- Job: the pin on which a small balance lever turns, under the frame of a wall-climbing robot.
- Lever: 8 mm thick, with two flanged plain bushes of 10 mm bore, each 4.5 mm long with its flange. Each flange is 1 mm thick, so the stack is 10 mm high.
- Above: the frame's flat underside, with an M5 thread on the post's axis.
- Below: an 18 mm washer and the head of an M5 screw, on the same axis.
- Motion: about ±15°, slow. The lever must stay free when the screw is tight.
- Load: two tie rods pull the same way with 890 N each, so 1.8 kN across the post. Their rod ends stand on top of the lever, beside the frame, and pull 3 mm above the frame's underside.
- Spray and drips reach it.
- 20 a year.

The screw has to be tight while the lever stays free, so the post is a hollow spacer that takes the clamping itself. It is 12.4 mm long: 2 mm sit in a recess in the frame, and 10.4 mm stand below it against a stack of 10 mm, which leaves 0.4 mm of end play.

The outside is 9.97 mm, to run in the 10 mm bushes, and the 5.5 mm bore clears the M5 screw. The rods pull 3 mm above the frame's underside, and the middle of the upper bush lies 2.25 mm below it. There the post bends most, with 1,800 N × 5.25 mm = 9.5 N m. The ring's section modulus is 88 mm³, so the bending stress is 107 MPa. The tight screw presses with about 7 kN on the ring's 54 mm², which adds 129 MPa, so one side sees 236 MPa. Annealed stainless 303 yields at 190 to 240 MPa, which is too little; cold-drawn bar yields at about 400 MPa and carries it.

Against a flat underside the post would not hold. Only the screw's clamp would keep it in place: about 7 kN from an M5 of class 8.8, which at a friction of 0.15 holds 1.05 kN against 1.8 kN. The post would slip by up to 0.25 mm, until its bore met the screw, and a pull that keeps reversing could work the screw loose. So the post's upper 2 mm sit in a recess that takes the pull. It is asked of the frame's designer: 10 H7, 2 mm deep, on the axis of the M5 thread. Between the lead-ins 1.4 mm of its depth bears, and even the whole pull presses there with only 1,800 N / (9.97 mm × 1.4 mm) = 129 MPa; the frame's aluminium 6061-T6 yields at about 275 MPa. The post can still shift by 0.02 mm to each side, so the screw is set with medium thread locker. The frame is 8 mm thick here, and the recess leaves 6 mm of thread. An M5 × 20 screw, through the 2 mm washer and the post, fills 5.6 mm of it.

The same steel needs no coating against spray, and a coating would wear off where the bushes rub. It is turned from cold-drawn bar. Lead-ins of 0.3 mm at both ends let it enter the bushes without cutting them.

The model, in build123d:

```python
"""Lever post."""

from functools import cache
from build123d import *

CLEAR = {2.5: 2.9, 3: 3.4, 4: 4.5, 5: 5.5}
LEAD = 0.3
LEVER_T = 8
BUSH = (10, 12, 18)
POST_RECESS = 2  # depth of the recess in the frame that takes the post's end, and with it the rods' pull
LEVER_POST = (BUSH[0] - 0.03, CLEAR[5], POST_RECESS + LEVER_T + 2.4)  # below the frame: lever, two flanges and 0.4 of end play


def stepped(start, steps, inside=False, blind=False):
    """Corners (r, z) of a stepped shaft or bore, with a lead-in on every edge that stands out."""
    way, corners = 1 if inside else -1, []
    for k, (d, end) in enumerate(steps):
        proud = [not 0 <= n < len(steps) or (steps[n][0] - d) * way > 2.5 * LEAD for n in (k - 1, k + 1)]
        corners += [(d / 2 + way * LEAD, start), (d / 2, start + LEAD)] if proud[0] else [(d / 2, start)]
        corners += [(d / 2, end - LEAD), (d / 2 + way * LEAD, end)] if proud[1] and not (blind and k == len(steps) - 1) else [(d / 2, end)]
        start = end
    return corners


def half_section(corners):
    """The sketch between the Z axis and those corners (r, z), to revolve."""
    with BuildSketch(Plane.XZ) as s:
        Polygon((0, corners[0][1]), *corners, (0, corners[-1][1]), align=None)
    return s.sketch


@cache
def sleeve(outside, bore, length):
    with BuildPart() as p:
        revolve(half_section(stepped(0, [(outside, length)])), Axis.Z)
        revolve(half_section(stepped(0, [(bore, length)], inside=True)), Axis.Z, mode=Mode.SUBTRACT)
    return p.part


result = sleeve(*LEVER_POST)
```
